Design the lower shell of a 1.2 m uncrewed survey boat, 300 a year. It floats about 29 kg at no more than 150 mm draft and takes rough landings.

Datum: x to port, y aft, z up, from the ground line amidships.

- The deck lands at z = 185 on an edge reaching y = ±596. The edge widens from x = ±244 at y = 47 to ±370 near y = 408.
- A vertical tube, 250 mm inside and 254 mm outside, stands at y = 70 on a level seat at z = 21.4. Keep a 240 mm opening through it.
- An 80 mm sounder sits flush at y = -117, z = 18, with four M3 screws on a 96 mm circle.
- Two thrusters have shafts at x = ±140, z = 46. Their struts need flat lands at z = 98, centred on y = 407, with M5 bolts at 30 x 48 mm and a 17 mm lead hole at y = 393. Their 92 mm ducts start at y = 530. Each pushes with 130 N. Inside the shell, a 2 mm ASA saddle 140 mm long is bonded over each tunnel and reaches down both its walls. A 5 mm aluminium plate on the saddle takes the bolts.

The shell has to be light, tough and 1.2 m long, at a volume too small for a large injection mould. I vacuum form it in ASA with a nominal 2.2 mm wall, then trim and drill it. The program draws the wall even, but the sheet thins where it draws deepest, to about 1.4 mm in the tunnels. There 130 N on a 52 mm lever puts 6.8 N m into each roof, and the ducts also touch the ground in a landing. So the thrusters mustn't be bolted to the bare shell: the saddles and plates go in first, and take these loads into the tunnel's walls.

The bottom is flat at z = 18 amidships, so the sounder and the tube's seat both lie level. It rises to a fine bow. Aft, each side hollows into a tunnel with its roof at z = 98. The tunnel is about 106 mm wide at the roof, and clears the duct by 6 mm above and by more at the sides.

Inside the tube the sheet is drawn up into a ring about 19 mm high, with 1.5 degrees of draft. It stands 2.5 mm clear of the tube at its foot and gives adhesive a wall to hold. Equal wedges in that gap must centre the tube while the adhesive sets. The seat round it is a step 1.2 mm high.

Hot sheet won't follow sharp corners, so the main edges below the rail get radii of about 8 mm or more. A flat flange at the rail carries the deck and spreads into the side wings. Where the hull's side turns out into this flange, the sheet would bridge a sharp corner. So the corner has a 3 mm radius under the flange, and so about 5 mm on top. A larger one would eat into the deck's landing, which keeps about 11 mm of flat at its narrowest. The model still lacks the saddles, their plates and the wedges.

CAD program (CadQuery, mm):

```python
"""Hull."""

import math
import cadquery as cq
from cadquery import Edge, Face, Shell, Solid, Vector, Wire

WALL = 2.2
KEEL_Z = 18
RAIL_Z = 185
RAIL_BACK = 4
FOREBODY = [(64, -600, 132), (151, -496, 390), (222, -301, 980), (247, -85, 1700)]
RAIL_PLAN = [*FOREBODY, (248, 62, 50), (358, 228, 50), (376, 425, 45), (288, 515, 50), (252, 600, 25)]
TUNNEL_ROOF = 98  # aft, each hollow deepens into a thruster tunnel
STATIONS = [(-581, 9, 7, 142, 2, 142.5, 2.8, 142.7, 3.4, 142.8, 4, 143, 4.6, 143.1, 6.6, 143.5),
            (-573, 9, 20, 133, 6, 136, 8, 137, 9.5, 137.7, 11, 138.4, 12.5, 139, 18, 141.5),
            (-550, 8, 48, 115, 12, 123, 18, 126.5, 22, 129, 26, 131.3, 30, 133.3, 43, 139),
            (-510, 6, 87, 88, 15, 99, 30, 108.5, 42, 116, 54, 123, 65, 127.5, 82, 132),
            (-450, 4, 132, 56, 16, 66, 45, 85, 65, 97, 87, 109, 107, 118, 126, 123),
            (-380, 2, 166, 33, 16, 41, 60, 65, 84, 79, 111, 92, 137, 102, 160, 107),
            (-290, 0, 195, 19, 17, 25, 74, 48, 104, 63, 137, 76, 164, 83, 188, 87),
            (-190, 0, 215, KEEL_Z, 24, KEEL_Z, 85, 34, 118, 50, 155, 63, 183, 69, 207, 71),
            (-130, 0, 222, KEEL_Z, 60, KEEL_Z, 92, 26, 123, 43, 160, 59, 188, 63, 212, 64),
            (-70, 0, 227, KEEL_Z, 72, KEEL_Z, 98, 20, 128, 37, 165, 55, 193, 58, 217, 58),
            (60, 0, 230, KEEL_Z, 90, KEEL_Z, 128, KEEL_Z, 148, 36, 175, 52, 197, 53, 221, 51),
            (180, 0, 231, KEEL_Z, 72, KEEL_Z, 120, KEEL_Z, 140, 42, 177, 55, 198, 49, 222, 46),
            (290, 0, 231, KEEL_Z, 52, KEEL_Z, 90, KEEL_Z, 104, 72, 187, 76, 198, 47, 222, 46),
            (354, -1, 231, KEEL_Z, 45, KEEL_Z, 80, KEEL_Z, 87, TUNNEL_ROOF, 193, TUNNEL_ROOF, 198, 48, 222, 48),
            (582, -4, 231, KEEL_Z, 45, KEEL_Z, 80, KEEL_Z, 87, TUNNEL_ROOF, 193, TUNNEL_ROOF, 198, 54, 222, 54)]
BLENDS = [(0.25, 0.25), (0.12, 0.3), (0.25, 0.11), (0.4, 0.25), (0.27, 0.36), (0.22, 0.35), (0.1, 0.02)]  # share of its two sides that a corner takes
HULL_R = 9
TRANSOM_R = 8
RAIL_R = 3  # under the flange, where the side turns out into it
RAIL_LAP = (0.1, 0.03)  # this round is drawn so far out and up, to clear the skin and cut the flange cleanly
HULL_SECTIONS = 40
POOL_Y, POOL_BORE, POOL_D, POOL_WALL = 70, 240, 254, 2
UPSTAND_Z, UPSTAND_DRAFT, UPSTAND_R, UPSTAND_FOOT_R = 39, 1.5, 4, 3  # the bottom is drawn up inside the tube
SHOULDER_H, SHOULDER_D, SHOULDER_RAMP = 1.2, 256, 15  # a level step in the bottom, on which the tube stands
TUBE_FOOT = KEEL_Z + WALL + SHOULDER_H
FOOT_GAP = 2.5
AXIS_X = 140
SIDES = (1, -1)
CLEAR = {3: 3.4, 4: 4.5, 5: 5.5, 6: 6.6}  # clearance holes
SINK = {3: 6.72, 4: 8.96}  # heads of ISO 10642 screws
SOUNDER_Y = -117
SOUNDER_HOLE = 80.4
SOUNDER_PCD = 96
POD_Y = 376
LEAD_U = 17
STRUT_SCREWS = (31, 42)
STRUT_BOLTS = (30, 48)
STRUT_Y = POD_Y + STRUT_SCREWS[0]
LEAD_Y = POD_Y + LEAD_U
GLAND_HOLE = 17


def sin(degrees):
    return math.sin(math.radians(degrees))


def cos(degrees):
    return math.cos(math.radians(degrees))


def tan(degrees):
    return math.tan(math.radians(degrees))


def both(half):
    """A whole plan, anticlockwise, from its port half."""
    return [*half, *[(-x, y, r) for x, y, r in reversed(half) if x]]


def outline(plan, z, inset=0.0, least=5.0):
    """Lines and tangent arcs, at height z, round a plan whose sides are set in by inset."""
    count = len(plan)
    points = [Vector(x, y, 0) for x, y, _ in plan]
    ways = [(points[(k + 1) % count] - points[k]).normalized() for k in range(count)]
    arcs = []
    for k, (point, (_, _, radius)) in enumerate(zip(points, plan)):
        before, after = ways[k - 1], ways[k]
        sine = before.cross(after).z
        corner = point + (after - before) * (inset / sine)
        radius = max(radius - math.copysign(inset, sine), min(radius, least))
        half = math.atan2(abs(sine), before.dot(after)) / 2
        crown = corner + (after - before).normalized() * (radius * (1 / math.cos(half) - 1))
        reach = radius * math.tan(half)
        arcs.append([(p.x, p.y) for p in (corner - before * reach, crown, corner + after * reach)])
    wire = cq.Workplane("XY", origin=(0, 0, z)).moveTo(*arcs[-1][2])
    for start, crown, end in arcs:
        wire = wire.lineTo(*start).threePointArc(crown, end)
    return wire.close()


def station(y):
    """The bottom's sizes at y, on fair curves through the stations."""
    ys = [row[0] for row in STATIONS]
    rates = [[(v - u) / (b[0] - a[0]) for u, v in zip(a, b)] for a, b in zip(STATIONS, STATIONS[1:])]
    slopes = [rates[0], *([2 * p * q / (p + q) if p * q > 0 else 0 for p, q in zip(a, b)] for a, b in zip(rates, rates[1:])), rates[-1]]
    k = min(max(sum(v <= y for v in ys) - 1, 0), len(ys) - 2)
    step = ys[k + 1] - ys[k]
    t = (y - ys[k]) / step
    return [(1 + 2 * t) * (1 - t) ** 2 * a + t * (1 - t) ** 2 * step * p + t * t * (3 - 2 * t) * b + t * t * (t - 1) * step * q
            for a, b, p, q in zip(STATIONS[k], STATIONS[k + 1], slopes[k], slopes[k + 1])]


def hull_corners(y):
    """A station's corners from the keel up to the port rail, with one more to starboard of the keel."""
    _, rake, breadth, keel, *pairs = station(y)
    corners = [(-pairs[0], pairs[1]), (0, keel), *zip(pairs[::2], pairs[1::2]), (breadth, RAIL_Z)]
    return [Vector(x, y + (RAIL_Z - z) * tan(rake), z) for x, z in corners]


def blend(start, corner, end):
    """A round between two lines."""
    turn = max((corner - start).getAngle(end - corner), 0.01)
    pull = 4 / 3 * math.tan(turn / 4) / math.tan(turn / 2)
    return Edge.makeBezier([start, start + (corner - start) * pull, end + (corner - end) * pull, end])


def hull_section(y, wall, aft=0.0, bevel=0.0):
    """The blended section at station y: wall inside the skin at a plane that lies aft of the station, and bevel further in."""
    corners, ahead = hull_corners(y), Vector(0, cos(station(y)[1]), sin(station(y)[1]))
    drift = [b - a for a, b in zip(hull_corners(y - 0.5), hull_corners(y + 0.5))]
    ways = [(b - a).normalized() for a, b in zip(corners, corners[1:])]
    normals = [way.cross(a + b).normalized() for way, a, b in zip(ways, drift, drift[1:])]
    square = [normal.dot(way.cross(ahead)) for normal, way in zip(normals, ways)]
    depths = [(wall - aft * normal.dot(ahead)) / share + bevel for normal, share in zip(normals, square)]
    points, reaches = [], []
    for k, (before, after) in enumerate(zip(ways, ways[1:]), 1):
        half, depth = math.atan2(-before.cross(after).dot(ahead), before.dot(after)) / 2, (depths[k - 1] + depths[k]) / 2
        skew = (before + after) * ((depths[k] - depths[k - 1]) * -math.sin(2 * half) / (2 * math.cos(half) ** 2 * (math.sin(2 * half) ** 2 + 0.1)) / 2)
        points.append(corners[k] + ahead * aft + (before + after).cross(ahead) * (depth / (2 * math.cos(half) ** 2)) + skew)
        least = HULL_R * abs(math.tan(half)) * min(square[k - 1], square[k])
        sides = [(corners[n] - corners[k]).Length for n in (k - 1, k + 1)]
        reaches.append([max(max(share * side, min(least, 0.46 * side)) - depth * math.tan(half), 0.15) for share, side in zip(BLENDS[k - 1], sides)])
    top = corners[-1] + ahead * aft + ways[-1].cross(ahead) * depths[-1]
    top = top + ways[-1] * ((RAIL_Z + (1 if wall else -1) - top.z) / ways[-1].z)
    points = [Vector(-points[1].x, points[1].y, points[1].z), *points, top]
    blends = []
    for k, reach in enumerate(reaches, 1):
        start, end = (points[k] + (points[n] - points[k]).normalized() * min(r, 0.49 * (points[n] - points[k]).Length) for n, r in zip((k - 1, k + 1), reach))
        blends.append((start, points[k], end))
    port = [Edge.makeLine(blends[0][2], blends[1][0])]
    for corner, following in zip(blends[1:], [*blends[2:], [top]]):
        port += [blend(*corner), Edge.makeLine(corner[2], following[0])]
    deck = Edge.makeLine(top, Vector(-top.x, top.y, top.z))
    return Wire.assembleEdges([blend(*blends[0]), *port, deck, *[e.mirror("YZ") for e in reversed(port)]])


def hull_places(wall):
    """What hull_section takes for each section. The sections crowd toward the stem, and round off at the transom."""
    stem, end, radius = STATIONS[0][0], STATIONS[-1][0] - TRANSOM_R, TRANSOM_R - wall
    shares = [k / (HULL_SECTIONS - 1) for k in range(HULL_SECTIONS)]
    return ([(stem + (end - stem) * t * (1 - 0.9 * (1 - t) ** 5), wall, wall * (1 - t)) for t in shares],
            [(end, wall, radius * sin(a), radius * (1 - cos(a))) for a in (20, 40, 60, 80)])


def hull_form(wall):
    """The hull as a solid; with wall, the room inside it."""
    body, stern = ([hull_section(*place) for place in places] for places in hull_places(wall))
    stern = [body[-1], *stern]
    skin = [face for sections in (body, stern) for face in Solid.makeLoft(sections).Faces() if face.geomType() != "PLANE"]
    shell = Shell.makeShell([Face.makeFromWires(body[0]), *skin, Face.makeFromWires(stern[-1])])
    return cq.Workplane(obj=Solid.makeSolid(shell).fix()).clean()


def rail_point(z, y, wall, aft=0.0, bevel=0.0):
    """Where the port side of a hull_section passes a height near the rail."""
    ahead = Vector(0, cos(station(y)[1]), sin(station(y)[1]))
    before, here, after = (hull_corners(y + step)[-2:] for step in (-0.5, 0, 0.5))
    way = (here[1] - here[0]).normalized()
    normal, inward = way.cross(after[0] + after[1] - before[0] - before[1]).normalized(), way.cross(ahead)
    depth = (wall - aft * normal.dot(ahead)) / normal.dot(inward) + bevel
    point = here[1] + ahead * aft + inward * depth
    return point + way * ((z - point.z) / way.z)


def rail_line(wall, z):
    """The hull's outline at a height near the rail, wall inside the skin."""
    body, stern = ([rail_point(z, *place) for place in places] for places in hull_places(wall))
    port = [Edge.makeSpline(points, parameters=[float(k) for k in range(len(points))]) for points in (body, [body[-1], *stern])]
    bow, transom = (Edge.makeLine(p, Vector(-p.x, p.y, p.z)) for p in (body[0], stern[-1]))
    return Wire.assembleEdges([*port, transom, *[e.mirror("YZ") for e in reversed(port)], bow])


def rail_turn(wall):
    """A slab across the hull, whose edge is the round from the side out into the flange; with wall, the round on top."""
    radius, (out, up) = RAIL_R + wall, RAIL_LAP
    centre = RAIL_Z - WALL - RAIL_R + up
    return Solid.makeLoft([rail_line(radius * cos(a) - RAIL_R - out, centre + radius * sin(a)) for a in (0, 22.5, 45, 67.5, 90)])


def hull_holes():
    """Cutters for the holes through the tunnel roofs and round the sounder."""
    length, width = STRUT_BOLTS
    roofs = (
        cq.Workplane("XY", origin=(0, 0, TUNNEL_ROOF - 1))
        .pushPoints([(side * AXIS_X + a * length / 2, STRUT_Y + b * width / 2) for side in SIDES for a in SIDES for b in SIDES])
        .circle(CLEAR[5] / 2)
        .pushPoints([(side * AXIS_X, LEAD_Y) for side in SIDES])
        .circle(GLAND_HOLE / 2)
        .extrude(WALL + 2)
    )
    return roofs.union(sounder_screws(KEEL_Z - 1).circle(CLEAR[3] / 2).extrude(WALL + 2))


def pool_cup(wall):
    """The hollow that is drawn into the bottom for the pool, grown by wall. Its floor is routed out, and leaves the upstand on its shoulder."""
    under, base = WALL - wall, KEEL_Z - 1
    seat, brow = POOL_D / 2 - POOL_WALL - FOOT_GAP - under, (SHOULDER_D / 2 - under * tan(SHOULDER_RAMP / 2), TUBE_FOOT - under)
    foot, top = ((seat - (z - TUBE_FOOT) * tan(UPSTAND_DRAFT), z) for z in (brow[1], UPSTAND_Z + wall))
    section = cq.Sketch().polygon(
        [(0, base), (brow[0] + (brow[1] - base) / tan(SHOULDER_RAMP), base), brow, foot, top, (0, top[1]), (0, base)]
    )
    for corner, radius in ((brow, UPSTAND_R - under), (foot, UPSTAND_FOOT_R + under), (top, UPSTAND_R - under)):
        section = section.vertices(cq.selectors.NearestToPointSelector((*corner, 0))).fillet(radius).reset()
    return cq.Workplane("XZ", origin=(0, POOL_Y, 0)).placeSketch(section).revolve(360, (0, 0, 0), (0, 1, 0))


def hull_room():
    return hull_form(WALL).cut(pool_cup(WALL))


def make_hull():
    flange = outline(both(RAIL_PLAN), RAIL_Z - WALL, RAIL_BACK).extrude(WALL)
    bores = (
        cq.Workplane("XY", origin=(0, 0, KEEL_Z - 1))
        .moveTo(0, POOL_Y)
        .circle(POOL_BORE / 2)
        .moveTo(0, SOUNDER_Y)
        .circle(SOUNDER_HOLE / 2)
        .extrude(UPSTAND_Z)
    )
    head = Solid.makeCone(SINK[3] / 2, 1.5, SINK[3] / 2 - 1.5)
    heads = sounder_screws(KEEL_Z).eachpoint(lambda place: head.moved(place), True)
    return (
        hull_form(0)
        .union(cq.Workplane(obj=rail_turn(0)))
        .cut(pool_cup(0))
        .union(flange)
        .cut(hull_room())
        .cut(cq.Workplane(obj=rail_turn(WALL)))
        .cut(bores)
        .cut(hull_holes())
        .cut(heads)
    )


def sounder_screws(z):
    return cq.Workplane("XY", origin=(0, SOUNDER_Y, z)).polarArray(SOUNDER_PCD / 2, 45, 360, 4)


result = make_hull()
```
